At the back of a robot joint a wiring tube turns at up to 24 rpm, and its 17 x 26 x 5 mm ball bearing needs a holder that keeps it central above the circuit board. The holder stands on three M3 threaded posts, 39 mm from the tube's axis at 60°, 180° and 300°; the post tops are the datum, and the bearing lies from there to 5 mm above. Tall plugs rise from the board between the posts, so beyond a radius of 20 mm only a strip 12 mm wide toward each post is free, and loose leads have to be tied down here. The load is light, and the joints need 240 a year.

A full disc would foul the plugs, so the plate is a 34 mm boss with three arms, each 8 mm wide and ending round a 3.4 mm screw hole. The arms also give the leads something to be tied to.

This flat outline is cut by laser from 6 mm aluminium sheet, 5052-H32. A laser edge isn't accurate enough for a bearing, so the cut opening is left at 23.6 mm and the seat is bored on the mill afterwards. It is 5 mm deep and 16 µm under the bearing's 26 mm, a light press fit. The last 1 mm of thickness stays as a lip that stops the outer ring.

The screw holes are drilled in a jig so that they agree with the seat. Tumbling rounds the edges, because the leads cross them.

The part in CadQuery (millimetres):

```python
"""Large retaining plate."""

import cadquery as cq

CLEARANCE = 3.4  # M3, ISO 273, medium
BEARING_FIT = 0.016
LEAD = 0.5  # lead-in chamfer
tube_bearing = (17, 26, 5)
post_r = 39
PLATE_LIP, POST_ANGLES = 1, (60, 180, 300)
plate_t = tube_bearing[2] + PLATE_LIP


def retaining_blank():
    """Three arms round a boss; the leads are tied to the arms."""
    piece = cq.Workplane("XY").circle(tube_bearing[1] / 2 + 4).extrude(plate_t)
    arm = cq.Workplane("XY").center(post_r / 2, 0).slot2D(post_r + 8, 8).extrude(plate_t)
    for angle in POST_ANGLES:
        piece = piece.union(arm.rotate((0, 0, 0), (0, 0, 1), angle))
    return piece.cut(cq.Workplane("XY").circle(tube_bearing[1] / 2 - 1.2).extrude(plate_t))


seat, deep = (tube_bearing[1] - BEARING_FIT) / 2, tube_bearing[2]
bearing_seat = (
    cq.Workplane("XZ")
    .polyline([(0, 0), (seat + LEAD, 0), (seat, LEAD), (seat, deep), (0, deep)])
    .close()
    .revolve(360, (0, 0), (0, 1))
)

result = (
    retaining_blank()
    .cut(bearing_seat)
    .faces(">Z")
    .workplane(origin=(0, 0, plate_t))
    .polarArray(post_r, POST_ANGLES[0], 360, len(POST_ANGLES))
    .hole(CLEARANCE)
)
```
